A servo in an aircraft's wing moves a control surface through this link, out in wind and rain. From the clevis pin at the surface's horn, the hole in the servo's arm lies 43.1 mm away. The clevis is 23 mm long from its pin, with an M2 thread in its last 9 mm and a 1.6 mm lock nut behind. The arm is 2.4 mm thick, its near face lies 4 mm to the side of the clevis's middle, and its hole is 2.05 mm wide; a 2 mm thick keeper clip goes on beyond it, with 0.2 mm of play. The link turns in that hole as the arm swings 23 degrees each way. A stalled servo pushes or pulls with up to 30 N. Two per aircraft make 600 a year.

One 2 mm wire can be both rod and pivot: it is threaded at one end and bent square at the other to pass through the arm. Stainless steel 304 needs no coating in the rain.

The M2 thread is 11 mm long. It fills 8 mm of the clevis, takes the lock nut and leaves a little for trimming. The bend has a radius of 3 mm, so the leg is straight 1 mm before it reaches the arm and turns freely in the hole. The leg is 10.4 mm long, which leaves 1.8 mm beyond the keeper.

The arm sits to one side, so the wire bends as well as pulls. At the inner end of the thread 30 N acts about 3 mm off the axis, which gives some 280 MPa at the thread's root. Drawn 304 wire bears that.

CAD program (OpenSCAD, mm):

```openscad
// Pushrod. From the clevis pin along x; M2 at the clevis, the leg goes through the servo's arm.

$fn = 96;

HORN_HOLE = [-5, 19.5];
SERVO_SHAFT = [38, -3];
SERVO_ARM = 19;
ARM_Y = 4;
ARM_T = 2.4;
ROD_D = 2;
ROD_BEND = 3;
CLEVIS_L = 23;
CLEVIS_THREAD = 9;
ARM_TIP = [SERVO_SHAFT[0], SERVO_SHAFT[1] + SERVO_ARM];
ROD_L = norm(ARM_TIP - HORN_HOLE);
ROD_START = CLEVIS_L - CLEVIS_THREAD + 1;
ROD_LEG = ARM_Y + ARM_T + 4;
d = ROD_D;
r = ROD_BEND;
eps = 0.01;

module pushrod() {
    // rod along x
    translate([ROD_START, 0, 0])
        rotate([0, 90, 0])
            cylinder(d = d, h = ROD_L - r - ROD_START + eps);

    // bend
    translate([ROD_L - r, r, 0])
        rotate([0, 0, -90])
            rotate_extrude(angle = 90)
                translate([r, 0])
                    circle(d = d);

    // leg through the servo's arm
    translate([ROD_L, ROD_LEG, 0])
        rotate([90, 0, 0])
            cylinder(d = d, h = ROD_LEG - r + eps);
}

pushrod();
```
